Carries the drives of two doors under a cargo floor. Datum: robot's axis, y forward.
- M5 tie rods: (±178, 55), (±95, -160).
- Cable grommet for a 35 hole: (0, -178).
- Gear motors below, shafts up at (±106.3, 134.4): shaft 6, boss 10 x 0.8, four M3 at 33 x 18, centred 8.5 behind the shaft on a line 70° from the x axis. They leave outward along it.
- Arms on these shafts sweep 2.6 above the plate.
- Locks: 8 mm threaded noses, 7 across flats, radius 201.5, azimuth ±22; leave outward.
- Switches: M5 x 0.5 at (±152.1, 109.1); M8 x 1 at radius 202, azimuth ±27.
- Circuit board, M3: (±42, 64), (±42, -12).
- Floor props, M4: (±45, 150), (±110, -60).
- Covers' inside radius: 210.
- Loads: part of 150 N on the floor; 1.2 N m a motor.
- 150 a year.

Everything here is a hole pattern in one plane, so it is 3 mm 5052 sheet, laser-cut, then countersunk and tapped. The loads are small. The thickness gives the M8 x 1 switches three threads and the M5 x 0.5 ones six; nuts lock them.

The disc has a radius of 200 mm, but the M8 holes reach out to 206. Between azimuths ±64 the rim therefore grows to 208, still 2 mm inside the covers.

For service, motors and locks must leave sideways. A 7 mm slot runs from each motor shaft out through the rim. A 10.6 mm hole centres the boss, so the motor drops 0.8 mm and slides away. The locks sit in open slots 7.8 mm wide, which hold their flats against turning and let them settle sideways.

The motor screws are countersunk from above. A cap head, 3 mm high, would strike the arms that pass at 2.6.

The model, in build123d:

```python
"""Drive plate."""

import math
from build123d import *

BODY_R = 213
WORM_BOX_L = 46  # gearbox length
WORM_END = 14.5  # from the shaft to the gearbox's far end
WORM_BOSS = 10  # diameter of the bush round the shaft
WORM_HX = 33  # fixing holes, along the gearbox
WORM_HY = 18  # fixing holes, across
LOOM_Y = -178
LOOM_HOLE = 35
DRIVE_T = 3
FRAME_R = 200
DRIVE_R = 208
NOSE_AZ = 64
RODS = [(178, 55), (-178, 55), (95, -160), (-95, -160)]
ROD_HOLE = 5.5
LUG_W = 16
LUG_END = 8
CLINCH_HOLE = 5.4
PROP_AT = [(45, 150), (110, -60)]
DOOR_OPEN = 100
PIVOT_R = 204.5
PIVOT_AZ = 57.3
PIN_FACE = 2.5
SPUR_W = 8
DOOR_STOP = 102
DOOR_STOP_AT = 20
CRANK_L = 24
CRANK_SHUT = 297
LINK_L = 70
LINK_WAY = 160
MOTOR_SLOT = 7
MOTOR_WAY = 70
SWITCH_R, SWITCH_PAST = 20, 13  # the crank's edge comes over the end switch 2 degrees before the door is open
SHUT_R = 202
SHUT_AZ = 27
SHUT_D = 8
LOCK_AZ = 22
LOCK_R = 201.5
LOCK_D = 16
LOCK_FLATS = 7
LOCK_FLOAT = 0.4
MOTOR_HOLES = [(WORM_END - WORM_BOX_L / 2 + a * WORM_HX / 2, b * WORM_HY / 2) for a in (-1, 1) for b in (-1, 1)]  # along and across the gearbox
DOOR_BOARD_Y = 26
DOOR_BOARD_HOLES = [(x, y) for x in (-42, 42) for y in (-38, 38)]
CLEAR = {3: 3.4, 4: 4.5, 5: 5.5, 6: 6.6, 8: 9, 12: 13}
CAP_HEAD = {3: (5.5, 3, 2.5), 4: (7, 4, 3), 5: (8.5, 5, 4), 6: (10, 6, 5), 8: (13, 8, 6)}
SIDES = (1, -1)


def sin(a):
    return math.sin(math.radians(a))


def cos(a):
    return math.cos(math.radians(a))


def polar(r, az, z=0):
    return Vector(r * sin(az), r * cos(az), z)


def heading(angle, length=1):
    return Vector(cos(angle), sin(angle)) * length


def facing(at, way, x=None):
    """A place whose z points this way."""
    return Location(Plane(origin=at, z_dir=way, x_dir=x))


def radial(r, az, z, out=1):
    return facing(polar(r, az, z), polar(out, az), polar(1, az + 90))


def beside(line, by):
    """The corners of a polyline that runs this far to the left of the given one."""
    line = [Vector(p) for p in line]
    left = [Vector(0, 0, 1).cross(b - a).normalized() for a, b in zip(line, line[1:])]
    return [p + (m + n) * (by / (1 + m.dot(n))) for p, m, n in zip(line, left[:1] + left, left + left[-1:])]


def bent_section(line, t, r):
    """The section of a sheet t thick, bent along this middle line with the inside radius r."""
    left, right, line = beside(line, t / 2), beside(line, -t / 2), [Vector(p) for p in line]
    with BuildSketch() as section:
        Polygon(*right, *left[::-1], align=None)
        for k in range(1, len(line) - 1):
            turns_left = (line[k] - line[k - 1]).cross(line[k + 1] - line[k]).Z > 0
            for corner, inside in ((left[k], turns_left), (right[k], not turns_left)):
                fillet(section.vertices().sort_by_distance(corner)[0], r if inside else r + t)
    return section.sketch


def sector(r0, r1, az0, az1):
    """Part of a ring about the body's axis."""
    with BuildSketch() as ring:
        with BuildLine():
            for r in (r0, r1):
                ThreePointArc(*[polar(r, az) for az in (az0, (az0 + az1) / 2, az1)])
            for az in (az0, az1):
                Line(polar(r0, az), polar(r1, az))
        make_face()
    return ring.sketch


PIVOT = polar(PIVOT_R, PIVOT_AZ)
MOTOR = PIVOT + heading(LINK_WAY, LINK_L)
LOCK, SHUT_SWITCH = polar(LOCK_R, LOCK_AZ), polar(SHUT_R, SHUT_AZ)
END_SWITCH = PIVOT + heading(CRANK_SHUT - DOOR_OPEN - SWITCH_PAST, SWITCH_R)
STOP_SCREW = PIVOT + heading(CRANK_SHUT - DOOR_STOP, DOOR_STOP_AT) + heading(CRANK_SHUT - DOOR_STOP - 90, PIN_FACE + SPUR_W + CAP_HEAD[4][0] / 2)
LINK_TIP = MOTOR + heading(CRANK_SHUT, CRANK_L)


def under(x, y, z):
    return facing((x, y, z), (0, 0, -1), (1, 0, 0))


def frame_plate(outline, t, lugs):
    """A plate on the four tie rods. Each lug (azimuth, reach, height of its nut) is bent from the rim to lie inside a cover."""
    with BuildPart() as plate:
        with BuildSketch():
            add(outline)
            with Locations(*RODS):
                Circle(ROD_HOLE / 2, mode=Mode.SUBTRACT)
            with Locations((0, LOOM_Y)):
                Circle(LOOM_HOLE / 2, mode=Mode.SUBTRACT)
            for az, reach, _ in lugs:
                with Locations(Location(polar(reach, az), -az)):
                    RectangleRounded(LUG_W + 4 * t, 6 * t, t / 2, mode=Mode.SUBTRACT)
        extrude(amount=t)
        for az, reach, z in lugs:
            section = bent_section([(reach - 20, t / 2), (reach - t / 2, t / 2), (reach - t / 2, z + math.copysign(LUG_END, z))], t, t)
            with BuildSketch(Plane((0, 0, 0), polar(1, az), polar(1, az + 90))):
                add(section)
            extrude(amount=LUG_W / 2, both=True)
            with Locations(radial(reach, az, z)):
                Hole(CLINCH_HOLE / 2, t + 1)
    return plate.part


def nosed(front):
    """A plate's outline, which reaches further out behind the doors."""
    nose = sector(FRAME_R - 20, front, -NOSE_AZ, NOSE_AZ)
    with BuildSketch() as outline:
        Circle(FRAME_R)
        add(nose)
    return outline.sketch


HINGES, MOTORS, LOCKS, END_SWITCHES, SHUT_SWITCHES, STOP_SCREWS, LINK_TIPS = ([(s * p.X, p.Y) for s in SIDES] for p in (PIVOT, MOTOR, LOCK, END_SWITCH, SHUT_SWITCH, STOP_SCREW, LINK_TIP))
PROPS = [(s * x, y) for x, y in PROP_AT for s in SIDES]  # they join an end shelf to its drive, and keep the laden floor off the cranks
MOTOR_FIXINGS = [(s * p.X, p.Y) for s in SIDES for p in (MOTOR + heading(MOTOR_WAY, along) + heading(MOTOR_WAY - 90, across) for along, across in MOTOR_HOLES)]
DOOR_STANDOFFS = [(x, y + DOOR_BOARD_Y) for x, y in DOOR_BOARD_HOLES]
lugs = []
motors_below = True

blank = frame_plate(nosed(DRIVE_R), DRIVE_T, lugs)
with BuildPart() as plate:
    add(blank)
    with BuildSketch():  # gear motors and locks slide out through these slots
        with Locations(*[Location(at, 90 - s * (90 - MOTOR_WAY)) * Pos(BODY_R / 2, 0) for s, at in zip(SIDES, MOTORS)]):
            SlotCenterToCenter(BODY_R, MOTOR_SLOT)
        with Locations(*[Location(polar(LOCK_R + LOCK_D / 2 - 1, s * LOCK_AZ), -s * LOCK_AZ) for s in SIDES]):
            SlotCenterToCenter(LOCK_D, LOCK_FLATS + 2 * LOCK_FLOAT, rotation=90)
    extrude(amount=DRIVE_T, mode=Mode.SUBTRACT)
    for spots, d in ((MOTORS, WORM_BOSS + 0.6), (END_SWITCHES, 5), (SHUT_SWITCHES, SHUT_D), (DOOR_STANDOFFS, CLEAR[3]), (PROPS, CLEAR[4])):
        with Locations(*spots):
            Hole(d / 2)
    with Locations(*[Location((x, y, DRIVE_T)) if motors_below else under(x, y, 0) for x, y in MOTOR_FIXINGS]):
        CounterSinkHole(CLEAR[3] / 2, 3.4, None, 90)

result = plate.part
```
